Design the piece that joins shaft, magnet ring and propeller in a small outrunner motor. Heights count from the motor's mounting face.

The shaft's seat is 5.02 mm thick, from a flange at 9.7 up to 13.2, where the propeller's hub rests and is clamped by a nut. The steel ring has a 24.8 mm bore up to height 9.9; above that a lip narrows it to 24 mm, up to 10.8. In the bore sit 14 magnets, up to 4.3 mm wide and 1.15 mm thick, from 3.9 to 8.9. They must be evenly spaced and level. The stator within the magnets is 22 mm across and also ends at 8.9. Its coils reach height 9.9 and lie between 6.8 and 10 mm from the axis; they need cooling air.

The motor gives 0.1 N m and runs at 34,000 rpm, so the piece must run true and weigh little. We need 20,000 a year.

At 34,000 rpm light weight and true running come first. I turn the cap from 7075-T6 aluminium, with bore, rim and dome in one chucking, then mill the openings and anodise it.

The 5.0 mm bore is pressed on the shaft, and the 24.83 mm rim into the ring, up to its lip. Below the rim stands a comb of 14 teeth with 4.35 mm slots. Each magnet drops into a slot and seats on the rim at 8.9, so the comb sets both spacing and height.

A channel from 5 to 10.5 mm radius has its ceiling at 10.5, which leaves 0.6 mm over the coils. Eighteen vents open the dome above them. The spokes between are about 0.8 mm wide; at 8 mm radius, 0.1 N m loads each with only 0.7 N. The crown stays full round the bore, because the nut clamps the propeller there.

The part in CadQuery (millimetres):

```python
"""Rotor cap. The spoked crown of the rotor. Its rim is pressed into the flux ring, up to the lip, and its comb spaces the magnets."""

from math import asin, cos, degrees, radians, sin
import cadquery as cq

LEAD_IN = 0.3  # chamfer at the lower end of the bore
STATOR_D = 22
STATOR_H = 5
STATOR_Z = 3.9
POLES = 14
AIR_GAP = 0.25
MAGNET_T = 1.15
RING_ID = STATOR_D + 2 * (AIR_GAP + MAGNET_T)
RING_LIP_D = 24
RING_TOP = 10.8
CAP_RIM_H = 1
CAP_BREAK = 0.15
CAP_PRESS = 0.03
CAP_Z, COMB_H, COMB_SLOT = STATOR_Z + STATOR_H, 1, 4.35  # the magnets seat on the cap's rim, between the teeth of its comb
BELL_SEAT = 13.2
CAP_HUB_D, CAP_HUB_Z, CAP_CHANNEL_D, BELL_CEILING = 10, 9.7, 21, 10.5  # the hub, and the channel round it for the coils
BELL_DOME_R = 18
BELL_CROWN = 5
CAP_D, CAP_STEP_D, CAP_HOLLOW = RING_ID + CAP_PRESS, RING_LIP_D - 0.1, (22.8, 21.4)  # hollow: at its mouth and its floor
BELL_VENTS, BELL_VENT_IN, BELL_VENT_OUT = 18, (5.8, 0.6), (10.1, 1.35)  # (centre, radius) of each end
SHAFT_D = 5


def polar(r, angle, centre=(0, 0)):
    return centre[0] + r * cos(radians(angle)), centre[1] + r * sin(radians(angle))


def bell_vent(x1=BELL_VENT_OUT[0]):
    """A vent, from its inner end to the end about x1."""
    x0, r0 = BELL_VENT_IN
    r1 = r0 + (BELL_VENT_OUT[1] - r0) * (x1 - x0) / (BELL_VENT_OUT[0] - x0)
    lean = 90 + degrees(asin((r1 - r0) / (x1 - x0)))
    a, b, c, d = polar(r0, lean, (x0, 0)), polar(r1, lean, (x1, 0)), polar(r1, -lean, (x1, 0)), polar(r0, -lean, (x0, 0))
    return (
        cq.Workplane("XY")
        .moveTo(*a)
        .threePointArc((x0 - r0, 0), d)
        .lineTo(*c)
        .threePointArc((x1 + r1, 0), b)
        .close()
    )


rim, step, lip_z, tips = CAP_D / 2, CAP_STEP_D / 2, CAP_Z + CAP_RIM_H, CAP_Z - COMB_H
cap = (
    cq.Workplane("XZ")
    .polyline([
        (BELL_CROWN, BELL_SEAT), (SHAFT_D / 2, BELL_SEAT), (SHAFT_D / 2, CAP_HUB_Z + LEAD_IN), (SHAFT_D / 2 + LEAD_IN, CAP_HUB_Z),
        (CAP_HOLLOW[1] / 2, CAP_HUB_Z), (CAP_HOLLOW[0] / 2, CAP_Z), (CAP_HOLLOW[0] / 2, tips), (rim, tips),
        (rim, lip_z - CAP_BREAK), (rim - CAP_BREAK, lip_z), (step, lip_z), (step, RING_TOP),
    ])
    .radiusArc((BELL_CROWN, BELL_SEAT), -BELL_DOME_R)
    .close()
    .revolve(360, (0, 0, 0), (0, 1, 0))
)

channel = (
    cq.Workplane("XY", origin=(0, 0, CAP_HUB_Z))
    .circle(CAP_CHANNEL_D / 2)
    .circle(CAP_HUB_D / 2)
    .extrude(BELL_CEILING - CAP_HUB_Z)
)
comb = (
    cq.Workplane("XY", origin=(0, 0, tips))
    .polarArray(rim, 0, 360, POLES)
    .rect(COMB_SLOT, COMB_SLOT)
    .extrude(COMB_H)
)
cap = cap.cut(channel).cut(comb)

vent = bell_vent().extrude(BELL_SEAT + 1)
for i in range(BELL_VENTS):
    cap = cap.cut(vent.rotate((0, 0, 0), (0, 0, 1), i * 360 / BELL_VENTS))

result = cap
```
